This part carries drive from a differential's side gear to a swinging half shaft in a model car. The datum is the centre of the half shaft's ball; distances run inward from it, along the axis.

The ball is 5 mm, with a 2 mm cross pin 8 mm long and a 3 mm neck behind it. The shaft tilts up to 12° and slides 0.3 mm. The differential's sleeve begins at 7.0 mm with a pocket for a 5 x 1 O-ring, then a 5.05 mm hole. The side gear lies from 15.0 to 17.7 mm; its bore is 5.05 mm with flats 3.5 mm apart, and it must stay on. A cross pin blocks the way at 20.0 mm. The gearbox opening round the cup is 13.6 mm.

Torque reaches 1.1 N m at motor stall, in both directions. The inside is greased, the outside dusty. We need 48 a year.

The pin rubs in its slot under load, so the wear face must be hard, while the rest is plain round work. I turn it from free-cutting steel, mill the slot and flats, and case-harden the cup.

The cup is 9 mm outside, which just covers the 8 mm pin. Its 5.2 mm bore guides the ball, and the floor 3 mm behind the centre leaves the ball 0.5 mm to slide. The mouth flares to 8.4 mm so that the neck can tilt. The slot is 2.2 mm wide for the 2 mm pin.

The stem is 4.95 mm, to turn in the sleeve and seal on the O-ring. Two flats 3.4 mm apart drive the gear. They are the weakest section, at roughly 100 MPa in torsion, which this steel carries. An M2 thread in the stem's end takes a screw that holds the gear on. Its 4 mm head alone would reach only 0.25 mm past the flats of the gear's bore, so a 5 mm washer goes under it, and threadlocker keeps it from working loose as the torque reverses. The 1.6 mm head and the 0.3 mm washer fit in the 2.3 mm before the cross pin.

The part in FreeCAD (millimetres):

```python
"""Output cup. The origin is the ball's centre and z points out of the mouth, so the brief's inward distances are negative z."""

import FreeCAD as App
import Part
from FreeCAD import Vector

PLAY = 0.2
DIFF_BEARING = (10, 15, 4)
CASE_BACK = 10
SIDE_FACE = 3.8
SIDE_BACK = 6.5
DIFF_BEARING_V = CASE_BACK + 0.5
HUB_END = DIFF_BEARING_V + DIFF_BEARING[2]
STEM_D = 4.95
STEM_FLATS = 3.4
STEM_TAP = 6
CUP_D, CUP_BORE, CUP_MOUTH, CUP_FLOOR, CUP_SLOT = 9, 5.2, 3, -3, 2.2
CUP_FLARE = ((CUP_BORE / 2, 0.8), (4.2, CUP_MOUTH))
CUP_V = 21.5


def block(xs, ys, zs):
    """A box between three pairs of planes."""
    size = [abs(b - a) for a, b in (xs, ys, zs)]
    return Part.makeBox(*size, Vector(min(xs), min(ys), min(zs)))


def both(half):
    return -half, half


def turned(profile):
    """A section (radius, z) revolved about z."""
    points = [Vector(r, 0, z) for r, z in profile]
    face = Part.Face(Part.makePolygon(points + points[:1]))
    return face.revolve(Vector(0, 0, 0), Vector(0, 0, 1), 360)


CUP_INSIDE = [CUP_FLARE[1], CUP_FLARE[0], (CUP_BORE / 2, CUP_FLOOR)]
STEM_END, STEM_SHOULDER, FLATS_END = SIDE_FACE - CUP_V, HUB_END + PLAY - CUP_V, SIDE_BACK - CUP_V
OUTPUT_CUP = [(STEM_D / 2 - 0.2, STEM_END), (STEM_D / 2, STEM_END + 0.2), (STEM_D / 2, STEM_SHOULDER), (CUP_D / 2, STEM_SHOULDER), (CUP_D / 2, CUP_MOUTH)]


def cup_slot():
    return block(both(CUP_SLOT / 2), both(CUP_D), (CUP_FLOOR, CUP_MOUTH))


part = turned([(0, STEM_END), *OUTPUT_CUP, *CUP_INSIDE, (0, CUP_FLOOR)])
part = part.cut(cup_slot())
for s in (1, -1):
    part = part.cut(block((s * STEM_FLATS / 2, s * STEM_D), both(STEM_D), (STEM_END, FLATS_END)))
part = part.cut(Part.makeCylinder(2 / 2, STEM_TAP, Vector(0, 0, STEM_END)))
part = part.cut(Part.makeCylinder(1.6 / 2, STEM_TAP + 1.5, Vector(0, 0, STEM_END)))

result = part.removeSplitter()
Part.show(result)
```
